Dust must stay out of a charging jack under a handheld instrument, and the cover must not get lost while the charger is plugged in. The jack's flange is 10 mm across and stands 2 mm below a 3 mm aluminium plate; its bore is 5.7 mm, with a 2 mm centre pin that starts level with the plate's underside. A 3 mm hole for holding the cover lies 9 mm from the jack's axis. The charger's plug body is 11 mm across and must pass whatever stays at that hole. Fingers open and close the cover, indoors at 0 to 45 °C. The yearly need is 2,000.

The cover has to seal, bend and hold itself to the plate, so I mould lid, tether and anchor as one piece of silicone.

A hollow peg, 6.2 mm outside and 3 mm long, squeezes into the 5.7 mm bore. Its own 3.4 mm bore clears the centre pin and lets the wall give. A 0.5 mm chamfer starts it. The lid is 10 mm across like the jack's flange, with a 4.8 mm rim for the fingers.

The anchor is a 3 mm stud with a tapered barb, 4 mm at its base. The barb squeezes through the hole and then overlaps its edge by 0.5 mm all round. A 5 mm foot stops the stud from below. The foot's edge is 6.5 mm from the jack's axis, so the charger's plug passes it by 1 mm.

The tether, 2.8 by 0.8 mm, leaves the foot away from the jack and returns in a loop. That gives about 22 mm of free length, so the lid can be drawn out and turned aside.

CAD program (OpenSCAD, mm):

```openscad
// Jack plug. A barbed stud through the bottom plate, a looped tether and a lid with a hollow peg.

$fn = 96;

FLOOR_T = 3;
JACK_FLANGE_D = 10;
JACK_FLANGE_T = 2;
TETHER_W = 2.8;
TETHER_T = 0.8;
TETHER_OUT = 12;
TETHER_R = 4.3;
TETHER_RETURN = 50;
TETHER_END = 1;     // straight end that runs into the lid
ANCHOR_X = 9;
ANCHOR_D = 3;
ANCHOR_FOOT = 5;
BARB_D = 4;
BARB_L = 2.5;
PEG_D = 6.2;
PEG_BORE = 3.4;
PEG_L = 3;
PEG_CHAMFER = 0.5;
LID_RIM = 4.8;
LID_T = 6;
LID_Z = -JACK_FLANGE_T;

lid = LID_Z;
r = JACK_FLANGE_D / 2;

function arc(centre, radius, from, to, steps) =
    [for (i = [0 : steps])
        let (a = from + (to - from) * i / steps)
        centre + radius * [cos(a), sin(a)]];

// Centres of the loop and of the bend that leads back to the lid
loop = [TETHER_OUT, -TETHER_T / 2 - TETHER_R];
back = loop - 2 * TETHER_R * [sin(TETHER_RETURN), cos(TETHER_RETURN)];

// One edge of the tether, at distance s outside the loop's centreline
function tether_edge(s) = concat(
    [[ANCHOR_X, -TETHER_T / 2 + s]],
    arc(loop, TETHER_R + s, 90, -90 - TETHER_RETURN, 92),
    [for (i = [1 : 20])
        let (a = 90 - TETHER_RETURN + TETHER_RETURN * i / 20)
        back + (TETHER_R - s) * [cos(a), sin(a)]],
    [back + [-TETHER_END, TETHER_R - s]]
);

module tether() {
    outer = tether_edge(TETHER_T / 2);
    inner = tether_edge(-TETHER_T / 2);
    rotate([90, 0, 0])
        linear_extrude(height = TETHER_W, center = true)
            polygon(concat(outer, [for (i = [len(inner) - 1 : -1 : 0]) inner[i]]));
}

module anchor() {
    translate([ANCHOR_X, 0, 0]) {
        translate([0, 0, -TETHER_T])
            cylinder(d = ANCHOR_FOOT, h = TETHER_T);
        cylinder(d = ANCHOR_D, h = FLOOR_T);
        translate([0, 0, FLOOR_T])
            cylinder(r1 = BARB_D / 2, r2 = BARB_D / 4, h = BARB_L);
    }
}

module lid_and_peg() {
    rotate_extrude()
        polygon([
            [0, lid - LID_T],
            [1, lid - LID_T],
            [r, lid - LID_RIM],
            [r, lid],
            [PEG_D / 2, lid],
            [PEG_D / 2, lid + PEG_L - PEG_CHAMFER],
            [PEG_D / 2 - PEG_CHAMFER, lid + PEG_L],
            [PEG_BORE / 2, lid + PEG_L],
            [PEG_BORE / 2, lid],
            [0, lid]
        ]);
}

union() {
    tether();
    anchor();
    lid_and_peg();
}
```
